- Blocks the view into a standing figure's knee, where pale shin and thigh shells meet around a black steel tube.
- Datum: the tube's axis, at the height of the joint.
- What must look dark: a 4 mm gap all round, notches in the shin down to 52 mm below, and a cut in the thigh up to 20 mm above at the back.
- Tube: 50 mm across, already standing, with an M3 thread in its front 11 mm below the joint.
- Room inside the shells: 48 mm to each side, 70 mm in front and 33 mm behind the axis.
- It goes on from the front before the front shells do, and carries only itself.
- 20 a year.

Nothing pulls on this part, so it only has to fill the view and stay put. It is a thin oval cuff, 90 × 94 mm with a 2.5 mm wall, set 20 mm ahead of the tube to follow the shells. It reaches from 50 mm below the joint to 22 mm above. The notches' points run 2 mm lower, but are at most 0.6 mm wide there and show only shadow.

The shin sets the oval's size at the cuff's lower edge: 40 mm ahead of the tube's axis, its inside stands about 42 mm out to each side. An oval of 92 × 96 mm would have no gap there, and as sintering and paint vary by some tenths, the shin might not seat. This one stands about 41 mm out, which leaves about 1 mm.

The tube is already in place, so the back is open by 52 mm and the cuff slides on from the front. The black tube fills that opening.

One M3 screw holds it. A 16 mm boss hangs on a rib behind the cuff's front and ends in a hollow of 25 mm radius that sits on the tube and stops the cuff from turning. The screw head lies 4 mm from the tube, in a 6.6 mm well open to the front for the key. Sintered PA12 makes cuff, rib and boss in one piece without a tool. Black paint hides it.

The model, in FreeCAD:

```python
"""Knee spacer."""

import FreeCAD as App
import Part
from FreeCAD import Vector

FRONT = Vector(0, -1, 0)
UP = Vector(0, 0, 1)
WALL = 2.5
GRIP = 4
WELL_D = 6.6
WELL_HOLE = 3.6
LEG_Y = 28
TUBE_D = 50
KNEE_Z = 753
KNEE_SCREW = 742
FAR = 400


def block(x, y, z):
    """A box from and to."""
    return Part.makeBox(x[1] - x[0], y[1] - y[0], z[1] - z[0], Vector(x[0], y[0], z[0]))


def oval(x_radius, y_radius, height, at):
    """An upright elliptic column, longer in y than in x."""
    curve = Part.Ellipse(at + Vector(0, y_radius, 0), at + Vector(x_radius, 0, 0), at)
    return Part.Face(Part.Wire(curve.toShape())).extrude(UP * height)


def well(at, way):
    hole = Part.makeCylinder(WELL_HOLE / 2, 2 * GRIP + 2, at - way * GRIP, way)
    return hole.fuse(Part.makeCylinder(WELL_D / 2, FAR, at + way * GRIP, way))


TUBE_FRONT = LEG_Y - TUBE_D / 2


def make_knee_spacer():
    """A dark cuff behind the knee's gaps, open at the back to go round the tube.
    Heights count from the floor, with the joint at KNEE_Z, and the tube's axis lies 28 mm behind the origin."""
    centre = Vector(0, 8, KNEE_Z - 50)
    spacer = oval(45, 47, 72, centre)  # leaves about 1 mm to the shin at the lower edge
    spacer = spacer.cut(oval(45 - WALL, 47 - WALL, 72, centre))
    post = Part.makeCylinder(16 / 2, 41, Vector(0, TUBE_FRONT + 3, KNEE_SCREW), FRONT)
    rib = block((-8, 8), (-38, TUBE_FRONT - 1), (KNEE_SCREW, KNEE_SCREW + 26 - GRIP))
    spacer = spacer.fuse(post).fuse(rib).removeSplitter()
    spacer = spacer.cut(block((-TUBE_D / 2 - 1, TUBE_D / 2 + 1), (LEG_Y, 70), (KNEE_Z - 60, KNEE_Z + 30)))
    spacer = spacer.cut(Part.makeCylinder(TUBE_D / 2, 100, Vector(0, LEG_Y, KNEE_Z + 30), -UP))
    spacer = spacer.cut(well(Vector(0, TUBE_FRONT, KNEE_SCREW), FRONT))
    return spacer.removeSplitter()


result = make_knee_spacer()
Part.show(result)
```
